- Insulates one end of a stator tooth in a servo motor and guides the wire wound round it. The same part serves both ends: 120,000 a year.
- Datum: the end face of the steel stack; distances outward from the shaft's axis along the tooth.
- Tooth: 10 mm wide, from 36 to 56 mm. Behind it are two 2.5 mm holes at 60 mm, 3.5 mm either side of the centreline.
- Coil: wire of 1.17 mm over its enamel, innermost layer centred 5.9 mm from the centreline. It piles up to 10.9 mm above the stack near the axis and 13.3 farther out.
- The coil's ends must stand upright at (5.9, 37) and (−10.7, 55) until a board is lowered over them.
- The board's carrier rests on the caps, 16 mm above the stack. Its three pins, 3.2 mm thick and 57.8 mm from the axis, reach 8 mm down between neighbouring caps.
- Neighbouring caps stand 30 degrees away, and the winding needle, 2.2 mm thick, passes between them.
- Nothing beyond 64.5 mm from the axis, nor within 34 mm, where the rotor passes.
- Winding tension; 150 °C in service.

The wire wants a round bend, so the cap's middle is a half-round nose of 5 mm radius. Its top stands 7.3 mm above the stack, where the first layer turns over.

Two flanges, 1.6 mm thick at the stack and thinned by their draft to 1.2 mm (inner) and 1.0 mm (outer) at the top, hold the coil in. The inner one is 12.5 mm high, above the 10.9 mm of wire there. The outer one is 16 mm high, clears the 13.3 mm pile and carries the board's carrier. It is 27 mm wide, which leaves a gap to the next cap for the carrier's pins.

Two pegs, 3 mm long, stand under a flat foot, enter the yoke and stop the cap from tipping under winding tension. Three small prongs, one at the coil's start and two at its end, keep the wire ends upright.

I mould it in PPS with 40% glass, which stays stiff at 150 °C. The nose is cored from below to keep the walls even. The mould parts at the face on the stack, and posts of its core form the prongs' undersides.

CAD program (FreeCAD, mm):

```python
"""Tooth cap. Insulates one end of a tooth: a half-round nose for the wire between two flanges, pegged into the yoke."""

import math

import FreeCAD as App
import Part
from FreeCAD import Vector

DRAFT_OUT = 1
TOOTH_W = 10
SLOT_IN = 36
SLOT_OUT = 56
PEG_D, PEGS = 2.5, [(-3.5, 60), (3.5, 60)]
CAP_WALL, CAP_RISE, CAP_IN_H, CAP_OUT_H = 1.6, 2, 12.5, 16
CAP_IN_W, CAP_OUT_W = 15.8, 27
FOOT_W, FOOT_IN, FOOT_OUT = 12, 57, 63.2
PRONG_W, PRONG_L, PRONG_H, PRONG_Z, PRONG_PLAY = 1.1, 1.6, 2, (8.5, 10), 0.02  # prongs that hold the coil's start and end upright
WIRE = 1.17
WIRE_PITCH = 1.2
FIRST_LANE, FIRST_LAYER = 37, 5.9
LAYERS = [(0, 15), (15, 1), (1, 15), (15, 9), (9, 15)]  # first and last lane of each layer: 55 turns, which leave 2.5 between two coils for the needle


def outline(corners, x):
    """A closed face through (y, z) corners at x."""
    points = [Vector(x, y, z) for y, z in corners]
    return Part.Face(Part.makePolygon(points + points[:1]))


def drafted_block(y, width, length, height, taper, corner=0):
    """A block on z = 0, centred on (0, y), that narrows upwards; corner rounds its two top edges along y."""
    wires = []
    for z in (0, height):
        inset = z * math.tan(math.radians(taper))
        u, v = width / 2 - inset, length / 2 - inset
        points = [Vector(-u, y - v, z), Vector(u, y - v, z), Vector(u, y + v, z), Vector(-u, y + v, z)]
        wires.append(Part.makePolygon(points + points[:1]))
    block = Part.makeLoft(wires, True, True)
    if corner:
        edges = [e for e in block.Edges if e.CenterOfMass.z > height - 0.1 and abs(e.CenterOfMass.x) > 0.1]
        block = block.makeFillet(corner, edges)
    return block


def cap_prongs():
    """Beside the coil's start and on both sides of its end: x, the flange's face, the way into the slot, and the prong's underside."""
    (start, _), (end, _) = COIL_ENDS
    aside = (WIRE + PRONG_W) / 2 + PRONG_PLAY
    return [(start + aside, SLOT_IN, 1, PRONG_Z[0]), *[(end + side * aside, SLOT_OUT, -1, PRONG_Z[1]) for side in (1, -1)]]


def lane_y(lane):
    return FIRST_LANE + lane * WIRE_PITCH


def layer_x(layer):
    return FIRST_LAYER + layer * WIRE_PITCH


COIL_ENDS = [(layer_x(0), lane_y(LAYERS[0][0])), (-layer_x(len(LAYERS) - 1), lane_y(LAYERS[-1][1]))]

nose, rise = TOOTH_W / 2, CAP_RISE + FIRST_LAYER - WIRE / 2 - TOOTH_W / 2

y = SLOT_IN - 0.5
left, right = Vector(-nose, y, rise), Vector(nose, y, rise)
profile = Part.Wire([
    Part.LineSegment(Vector(-nose, y, 0), Vector(nose, y, 0)).toShape(),
    Part.LineSegment(Vector(nose, y, 0), right).toShape(),
    Part.Arc(right, Vector(0, y, rise + nose), left).toShape(),
    Part.LineSegment(left, Vector(-nose, y, 0)).toShape(),
])
cap = Part.Face(profile).extrude(Vector(0, SLOT_OUT - SLOT_IN + 1, 0))

parts = []
for y, width, height, corner in ((SLOT_IN - CAP_WALL / 2, CAP_IN_W, CAP_IN_H, 1.8), (SLOT_OUT + CAP_WALL / 2, CAP_OUT_W, CAP_OUT_H, 4)):
    parts.append(drafted_block(y, width, CAP_WALL, height, DRAFT_OUT, corner))

# foot
parts.append(drafted_block((FOOT_IN + FOOT_OUT) / 2, FOOT_W, FOOT_OUT - FOOT_IN, CAP_WALL, DRAFT_OUT))

peg_r = PEG_D / 2 - 0.05
for x, y in PEGS:
    peg = Part.makeCone(peg_r, peg_r - 3 * math.tan(math.radians(DRAFT_OUT)), 3, Vector(x, y, 0), Vector(0, 0, -1))
    parts.append(peg.makeChamfer(0.3, [e for e in peg.Edges if e.BoundBox.ZMax < -2.9]))
cap = cap.multiFuse(parts).removeSplitter()

# the nose is cored from below
core = drafted_block((SLOT_IN + SLOT_OUT) / 2, TOOTH_W - 2 * CAP_WALL, SLOT_OUT - SLOT_IN - 1, nose + rise - CAP_WALL, 5, 2.8)
cap = cap.cut(core)

prongs = []
for x, face, way, z in cap_prongs():  # each on a strip that fills the flange's draft
    tip, root = face + way * PRONG_L, face - way * CAP_WALL / 2
    corners = [(root, 0), (face, 0), (face, z), (tip, z), (tip, z + PRONG_H), (root, z + PRONG_H)]
    prongs.append(outline(corners, x - PRONG_W / 2).extrude(Vector(PRONG_W, 0, 0)))

result = cap.multiFuse(prongs).removeSplitter()
Part.show(result)
```
